A toy robot's leg swings 8° each way. A second bar beside it has to keep the foot level and the 4 N robot upright.
- Lower pin, on the foot: the datum. Upper pin, on the body: 55 mm above it and 1.5 mm further forward. Both are 4 mm across, and lie 10 mm behind the leg's own pivots. The lower pin is ABS, the upper one acetal.
- The shoulders beside the pins leave at least 5.4 mm along their axes.
- Room inside the leg at mid-height: at least 3 mm behind the line of the pins, and at least 23 mm in front of it, to the leg's wall.
- Walking load: 1.5 N along the bar.
- Abuse: a child twists the foot, and the pins are forced 2.6 mm nearer or further apart before stops elsewhere take over. The pins bear 40 N.
- Play at the pins shows as a lean of the body.
- Greased, indoors. 200,000 a year.

A straight bar would hold the body well, but could not change its length by 2.6 mm without overloading the pins. So the bar is a bow, 13 mm out at the middle. It can only curve forwards, since there is little room behind. Pressed 2.6 mm shorter, it bulges another 2 mm, and with half its width reaches 13 + 2 + 1.8 = 16.8 mm of the 23 mm in front.

The section is 3.6 x 5 mm. At 30 N the middle sees 30 x 13 = 390 N mm on 10.8 mm³, or 36 MPa, which acetal takes and springs back from. At a modulus of 2800 MPa the bow gives about 0.1 mm per newton at first. Pressed shorter, it bulges and softens: 2.6 mm takes about 20 N. Pulled longer, it flattens to 10.7 mm and stiffens: 2.6 mm takes about 34 N, of the 40 N that the pins bear. The middle then sees 34 x 10.7 = 364 N mm, less than the 390 above. At the 1.5 N of walking it moves about 0.15 mm.

The bores are 4.1 mm. On a 10 mm offset, 0.1 mm of play is 0.6 degrees of lean at each pin, so I go no looser. The eyes are 6.6 mm across, which leaves 1.25 mm round the pins. The bar is 5 mm thick in a gap of at least 5.4 mm. Acetal also runs well on the ABS pin below. The pin above is acetal too, a pair that squeaks and wears when dry, so both bores must be greased at assembly. The flat shape moulds without side cores.

The model, in build123d:

```python
"""Leg link. With the leg it keeps the body upright. The body's weight stands between hip and link, and keeps all four pivots seated.
Walking asks 1.5 N of it. The bow gives 2.6 at about 20 N pressed and 34 N pulled; by then the stops of ankle and hip take the load.
The lower pin is the origin, x runs to the upper pin, and y forward. HIP and ANKLE are the leg's own pivots, as (back, up) from the ground;
the pins are as far apart as they are"""

import math
from build123d import *

HIP = (-1.5, 76)
ANKLE = (0, 21)
LINK_T = 5
LINK_W = 3.6
LINK_BOW = 13
LINK_PIN_D = 4
LINK_EYE_D = 6.6
LINK_PLAY = 0.1

length = math.dist(HIP, ANKLE)
with BuildPart() as bar:
    with BuildSketch():
        SlotArc(Edge.make_three_point_arc((0, 0), (length / 2, LINK_BOW), (length, 0)), LINK_W)
        with Locations((0, 0), (length, 0)):
            Circle(LINK_EYE_D / 2)
            Circle((LINK_PIN_D + LINK_PLAY) / 2, mode=Mode.SUBTRACT)
    extrude(amount=LINK_T)

result = bar.part
```
